Subject: the rod that joins a pair of wheels on a light toy car. It turns with them.

Measured from the car's centreline, the same on both sides:

- a plain 4.3 mm bearing hole in 1 mm sheet, outer face at 55.5 mm;
- a set collar with a 4.2 mm bore, from 56 to 62 mm;
- a wheel hub from 68.5 to 79.5 mm. Its square bore is 4.2 mm across the flats, with four ribs 3.8 mm across that must be crushed for grip.

The rod goes in from one side through both bearing holes, then the collars and wheels are pushed on by hand. Each wheel carries 0.9 N at 73.5 mm. The car may be 185 mm wide at most. It runs indoors with a drop of oil in each bearing. We need 20,000 a year.

One diameter has to suit three bores. At 4.0 mm the rod has 0.3 mm of play in the bearings, slides through the collars with 0.2 mm, and flattens each hub rib by 0.1 mm.

I keep it plain from end to end. A shoulder or knurl wider than the bearing holes could not pass through them, and without one a wheel can be set anywhere along the rod.

At 165 mm long, 3 mm shows beyond each hub, so the builder can see that the wheel is fully on. A 0.4 mm chamfer brings the tip down to 3.2 mm, which enters the 3.8 mm ribs without shaving them.

Bending is slight: 0.9 N × 18.5 mm on 6.3 mm³ is under 3 MPa, so soft C10C wire will do. It is straightened, cut off and pointed in a header, which wastes almost nothing, and gets 5 µm of zinc.

The part in OpenSCAD (millimetres):

```openscad
// Axle.

$fn = 96;

// plain rod: a wheel grips anywhere on it
axle_d = 4;
axle_length = 165;
axle_chamfer = 0.4;

module axle() {
    r = axle_d / 2;
    h = axle_length / 2;

    rotate_extrude()
        polygon([
            [0, -h],
            [r - axle_chamfer, -h],
            [r, -h + axle_chamfer],
            [r, h - axle_chamfer],
            [r - axle_chamfer, h],
            [0, h]
        ]);
}

axle();
```
